This rib is glued inside the lower edge of a robot's rear shell and passes bumps to the frame. Datum: floor under the axle, X forward, Z up, mm.

- Shell inside: half width 183, back −209 at Z 60; 198 and −237 at Z 100.
- Skirt below: bosses end at Z 66, at (−82, ±149) and (−192, ±56), for 2.9 tapping screws from above.
- Buffers: 20 long, M5 × 8 stud, at Y ±118, Z 69. They meet drive blocks at X −29 after 5 of travel and squeeze 7, at 650 N each.
- Springs: bore 13.4, 36 long fitted, from X −18, Y ±120, Z 94.
- Fixed blocks at X −18, Y ±107 to ±133 and up to Z 109, end the swing. The skin swings about Z 483.
- Posts: X −85 to −65, outer faces at Y ±85; allow 4 sideways.
- Tyres: Y 138 to 160, back to X −55.

50 a year.

The rib is a curved bar with lugs, struts and pads in odd places. Powder-printed PA12 makes it in one piece, and its outer face follows the shell with 0.2 mm for glue.

Both lugs have their face at X −54. That suits the buffer, −29 − 5 − 20, and also the spring, −18 − 36. A tapered spigot centres the spring, and a 6 mm hole takes a threaded insert for the buffer's stud.

A straight strut behind each lug brings the blow from the shell to the lug. It is 14 × 12 mm, so 650 N presses it with 3.9 MPa. The buffer sits 3 mm below the strut's middle, which adds 650 × 3 / 336 = 5.8 MPa of bending. The sum, 9.7 MPa, is a fifth of PA12's strength of about 48.

A beam at the top of each lug is the hard stop. At Z 103 the swing is 12 × 380 / 414 = 11 mm, so its nose stands at X −29, 11 mm from the fixed block.

Pads at Y ±89 meet the posts after 4 mm. Near the tyres the bar starts at X −74, which leaves 7 mm at the end of the swing. Four counterbored holes hold the skirt.

The part in build123d (millimetres):

```python
"""Rear rib."""

import math
from bisect import bisect
from functools import cache
from itertools import accumulate
from build123d import *

SEAM_X = 20
SHELL_WALL, BOND = 3, 0.2  # wall and glue line
RIM_Z = 60
TRUNK = [  # z, back, front, half width, fullness of the front and of the back
    (-20, -180, 170, 164, 2.3, 2.15),
    (44, -198, 186, 178, 2.3, 2.15),
    (RIM_Z, -212, 193, 186, 2.3, 2.15),
    (100, -240, 205, 201, 2.3, 2.15),
    (150, -258, 207, 208, 2.3, 2.15),
    (210, -262, 202, 208, 2.3, 2.15),
    (270, -249, 191, 200, 2.3, 2.15),
    (340, -220, 177, 183, 2.3, 2.15),
    (410, -189, 162, 165, 2.3, 2.15),
    (490, -157, 145, 147, 2.3, 2.1),
    (545, -135, 124, 142, 2.3, 2.05),
    (600, -106, 106, 134, 2.3, 2),
    (670, -77, 88, 117, 2.3, 2),
    (730, -70, 82, 110, 2.3, 2),
]
TRUNK_END = 45  # the skin closes beyond both trim lines, as the forming tools do
RIB_Z, RIB_H, RIB_INSET = 66, 12, 10
MOUNT = (15, 14.2)
BUMPER_TRAVEL = 12
SIDE_TRAVEL = 4
BUMPER_Y = 120
BUMPER_BLOCK = (36, 26, 29)
BUMPER_SPRING, SPRING_UP, SPIGOT_L = (16, 1.3, 36), 14, 6
BUFFER_STUD = (5, 8)
BUFFER_Y = 118
BUFFER_Z = 69
RIB_LUG, STRUT_W, SPOKE_X, STOP_BEAM = (12, 22), 14, 96, (10, 6)
PLATE_Z = 30
POST, POST_AT = 20, 75
TOP_Z = 476
TYRE_D = 110
BLOCK_H = TYRE_D - 2 * PLATE_Z
WHEEL_GAP = 74
SKIRT_BOSSES = {1: [(82, 154), (173, 58)], -1: [(-82, 149), (-192, 56)]}
UP, DOWN = (Align.CENTER, Align.CENTER, Align.MIN), (Align.CENTER, Align.CENTER, Align.MAX)


def spot(point, z=(0, 0, 1), x=None):
    """A place: its origin, the way its z points, and the way its x points."""
    return Location(Plane(origin=point, z_dir=z, x_dir=x))


def mirrored(points):
    return [(x, s * y) for s in (-1, 1) for x, y in points]


STANDING = Plane((0, 0, 0), x_dir=(0, 0, 1), z_dir=(1, 0, 0))
MOUNT_Z = TOP_Z + MOUNT[1] / 2
SWING = math.degrees(math.atan2(BUMPER_TRAVEL, MOUNT_Z - BUFFER_Z))


def bore(d, depth):
    Cylinder(d / 2, depth, align=DOWN, mode=Mode.SUBTRACT)


def block(x, y, z, mode=Mode.ADD):
    """A box between two x, two y and two z."""
    with Locations((sum(x) / 2, sum(y) / 2, sum(z) / 2)):
        Box(abs(x[1] - x[0]), abs(y[1] - y[0]), abs(z[1] - z[0]), mode=mode)


def outline(points, plane=Plane.XZ):
    """A closed sketch through the points; a third number rounds that corner."""
    with BuildSketch(plane) as sketch:
        with BuildLine():
            Polyline(*[p[:2] for p in points], close=True)
        make_face()
        for x, y, r in (p for p in points if len(p) == 3):
            fillet(sketch.vertices().sort_by_distance((x, y, 0))[0], r)
    return sketch.sketch


def section(x, y0, y1, z0, z1, n, mid, slope, side):
    """The outline across X at x: y0 to y1 wide at height mid, z0 to z1 high. n: 2 an ellipse, 3 full, 6 nearly square; (above, below) if they differ. Both halves lean in from mid by slope, the draft."""
    y, half, edges = (y0 + y1) / 2, (y1 - y0) / 2, []
    for high, power in zip((z1 - mid, z0 - mid), n if isinstance(n, tuple) else (n, n)):
        if abs(high) < 1e-6:
            edges.append(Edge.make_line((x, y1, mid), (x, y0, mid)))
            continue
        lean = min(slope * abs(high), 0.6 * half)
        turns = [k * math.pi / 400 for k in range(401)]
        rise = [abs(math.sin(t)) ** (2 / power) if 0 < k < 400 else 0 for k, t in enumerate(turns)]
        fine = [Vector(x, y + (half - lean * r) * math.copysign(abs(math.cos(t)) ** (2 / power), math.cos(t)), mid + high * r) for t, r in zip(turns, rise)]
        run = [0, *accumulate((b - a).length for a, b in zip(fine, fine[1:]))]
        spots = [(bisect(run, s := run[-1] * k / 12) - 1, s) for k in range(1, 12)]
        points = [fine[0], *(fine[i] + (fine[i + 1] - fine[i]) * ((s - run[i]) / (run[i + 1] - run[i])) for i, s in spots), fine[-1]]
        ways = [Vector(0, -lean, way * high).normalized() * (run[-1] / 12) for way in (1, -1)]
        edges.append(Edge.make_spline(points, ways, parameters=list(range(13)), scale=False))
    return Wire([edges[side < 0], Edge.make_line((x, y0, mid), (x, y1, mid))] if side else edges)


def rounded(s, depth, how):
    """Rows that close the end s over depth: a "dome", a barrel about "y" or "z" (which narrows at its tip, for draft), or "flat" with an edge of that radius."""
    x, y0, y1, z0, z1, n, mid = s
    y, out = (y0 + y1) / 2, []
    for f in (0.12, 0.2, 0.3, 0.4, 0.5, 0.6, 0.7, 0.8, 0.87, 0.93, 0.97, 0.99, 1):
        fy, fz = {"dome": (f, f), "y": (1, f), "z": (f, 1 - (1 - f) ** 4 * 1.3), "flat": (1, 1)}[how]
        edge = abs(depth) * (1 - f) * (how == "flat")
        out.append((x + depth * (1 - math.sqrt(1 - f * f)), y + (y0 - y) * fy + edge, y + (y1 - y) * fy - edge, mid + (z0 - mid) * fz + edge, mid + (z1 - mid) * fz - edge, n, mid))
    return out


def even(rows):
    """Rows at even steps, on curves that pass through the given ones and never overshoot them: a loft through uneven sections bulges."""
    flat = [(*r[:5], *(r[5] if isinstance(r[5], tuple) else (r[5], r[5])), r[6]) for r in rows]
    steps = [math.hypot(b[0] - a[0], max(abs(v - u) for u, v in zip(a[1:5], b[1:5]))) for a, b in zip(flat, flat[1:])]
    rates = [[(v - u) / h for u, v in zip(a, b)] for a, b, h in zip(flat, flat[1:], steps)]
    slopes = [rates[0], *([2 * p * q / (p + q) if p * q > 0 else 0 for p, q in zip(a, b)] for a, b in zip(rates, rates[1:])), rates[-1]]
    out, count = [], min(max(round(sum(steps) / 15), 20), 40)
    for i in range(count):
        s, k = i * sum(steps) / (count - 1), 0
        while k < len(steps) - 1 and s > steps[k]:
            s, k = s - steps[k], k + 1
        t, h = s / steps[k], steps[k]
        r = [(1 + 2 * t) * (1 - t) ** 2 * a + t * (1 - t) ** 2 * h * p + t * t * (3 - 2 * t) * b + t * t * (t - 1) * h * q for a, b, p, q in zip(flat[k], flat[k + 1], slopes[k], slopes[k + 1])]
        out.append((*r[:5], (r[5], r[6]), r[7]))
    return out


def laid(rows, wall, start, end, past):
    rows = [(*r[:5], r[5] if len(r) > 5 else 2.5, r[6] if len(r) > 6 else (r[3] + r[4]) / 2) for r in rows]
    if wall:
        slope = lambda k, i: (rows[min(k + 1, len(rows) - 1)][i] - rows[max(k - 1, 0)][i]) / (rows[min(k + 1, len(rows) - 1)][0] - rows[max(k - 1, 0)][0])
        rows = [(r[0], *(r[i] + wall * math.hypot(1, slope(k, i)) * (1 if i % 2 else -1) for i in range(1, 5)), *r[5:]) for k, r in enumerate(rows)]
    for way, how in ((1, start), (-1, end)):
        first, rest = (rows[0], rows[1:]) if way > 0 else (rows[-1], rows[-2::-1])
        first = (first[0] + way * (wall if how else -past * bool(wall)), *first[1:])
        rows = ((rounded(first, way * max(how[0] - wall, 1), how[1]) if how else [first]) + rest)[::way]
    return even(rows)


def body(rows, wall=0.0, start=None, end=None, side=0, past=1.0, draft=1.5, at=Plane.XY):
    """A smooth solid along X through rows (x, y0, y1, z0, z1, n, mid); n and mid may be left off; mid = z0 (a flat bottom) is for solid bodies with square or dome ends only.
    start, end: (depth, "dome", "y", "z" or "flat") closes that end inside the first or last x, round or with an edge radius, and the next row lies further in than depth; None cuts it square and leaves it open.
    With wall: the room inside, which runs past an open end. side: 1 or -1 gives only what lies above or below mid; a room then reaches 1 past it, so that a half shell is the one less the other. at: where X, Y and Z lie."""
    rows = [(*r[:6], r[6] - side * bool(wall)) for r in laid(rows, wall, start, end, past)]
    near = [(rows[max(k - 1, 0)], rows[min(k + 1, len(rows) - 1)]) for k in range(len(rows))]
    steep = [min(math.hypot(1, max(abs(b[1] - a[1]), abs(b[2] - a[2])) / (b[0] - a[0])), 4) for a, b in near]
    return Solid.make_loft([at * section(*r, math.tan(math.radians(draft)) * s, side) for r, s in zip(rows, steep)])


TRUNK_ROWS = [(z, -w, w, back, front, (nf, nb), SEAM_X) for z, back, front, w, nf, nb in TRUNK]
TRUNK_ENDS = dict(start=(TRUNK_END, "dome"), end=(TRUNK_END, "dome"))


@cache
def trunk(wall=0.0, side=0):
    return body(TRUNK_ROWS, wall, side=side, at=STANDING, **TRUNK_ENDS)


def level(row, inset):
    """The outline of an upright body at one of its rows, drawn in by inset."""
    z, y0, y1, back, front, n, mid = row
    return STANDING * section(z, y0 + inset, y1 - inset, back + inset, front - inset, n, mid, 0.026, 0)


BLOCK_TOP = PLATE_Z + BLOCK_H
SPRING_Z, HALL_Z = BLOCK_TOP + SPRING_UP, BLOCK_TOP + BUMPER_BLOCK[2]
RIB_LUG_X = BUMPER_BLOCK[0] / 2 + BUMPER_SPRING[2]
SPRING_BORE = BUMPER_SPRING[0] - 2 * BUMPER_SPRING[1]


def spoke(x, y, half, z):
    """A block from round a skirt boss out through the wall, sideways or lengthwise."""
    out = lambda v: (v - math.copysign(half, v), math.copysign(260, v))
    block(*(((x - half, x + half), out(y)) if abs(y) > abs(x) else (out(x), (y - half, y + half))), z)


side = -1

high, bosses, (thick, wide) = (RIB_Z, RIB_Z + RIB_H), mirrored(SKIRT_BOSSES[side]), RIB_LUG
back, beam = RIB_LUG_X + thick, HALL_Z - STOP_BEAM[1]
stop = BUMPER_BLOCK[0] / 2 + (MOUNT_Z - beam) * math.sin(math.radians(SWING))
across = lambda s, y, width: (s * y - width / 2, s * y + width / 2)
with BuildPart() as arc:
    block((side * WHEEL_GAP, side * 260), (-220, 220), high)
    extrude(Face(level((RIB_Z, *TRUNK_ROWS[2][1:]), RIB_INSET)), RIB_H, dir=(0, 0, 1), mode=Mode.SUBTRACT)
    for x, y in bosses:
        spoke(x, y, 7, high)
    for s in (-1, 1):
        block((side * WHEEL_GAP, side * SPOKE_X), (s * BUFFER_Y, s * 200), high)
        block((side * back, side * SPOKE_X), (s * (POST_AT + POST / 2 + SIDE_TRAVEL), s * BUFFER_Y), high)
        block((side * back, side * 260), across(s, BUFFER_Y, STRUT_W), high)
    add(trunk(SHELL_WALL + BOND), mode=Mode.INTERSECT)
    for s in (-1, 1):
        block((side * RIB_LUG_X, side * back), across(s, BUFFER_Y, wide), (BUFFER_Z - wide / 2, HALL_Z))
        extrude(outline([(side * back, high[1]), (side * SPOKE_X, high[1]), (side * back, HALL_Z)], Plane.XZ.offset(-s * BUFFER_Y)), STRUT_W / 2, both=True)
        block((side * stop, side * RIB_LUG_X), across(s, BUMPER_Y, STOP_BEAM[0]), (beam, HALL_Z))  # meets the bumper block when the buffer is squeezed by 7
        with Locations(spot((side * RIB_LUG_X, s * BUMPER_Y, SPRING_Z), (-side, 0, 0))):
            Cone(SPRING_BORE / 2 - 0.2, SPRING_BORE / 2 - 3, SPIGOT_L, align=UP)
        with Locations(spot((side * RIB_LUG_X, s * BUFFER_Y, BUFFER_Z), (-side, 0, 0))):
            bore(BUFFER_STUD[0] + 1, BUFFER_STUD[1] + 1.5)
    with Locations([(x, y, RIB_Z + RIB_H) for x, y in bosses]):
        bore(3.3, RIB_H)
        bore(6.6, RIB_H / 2)

result = arc.part
```
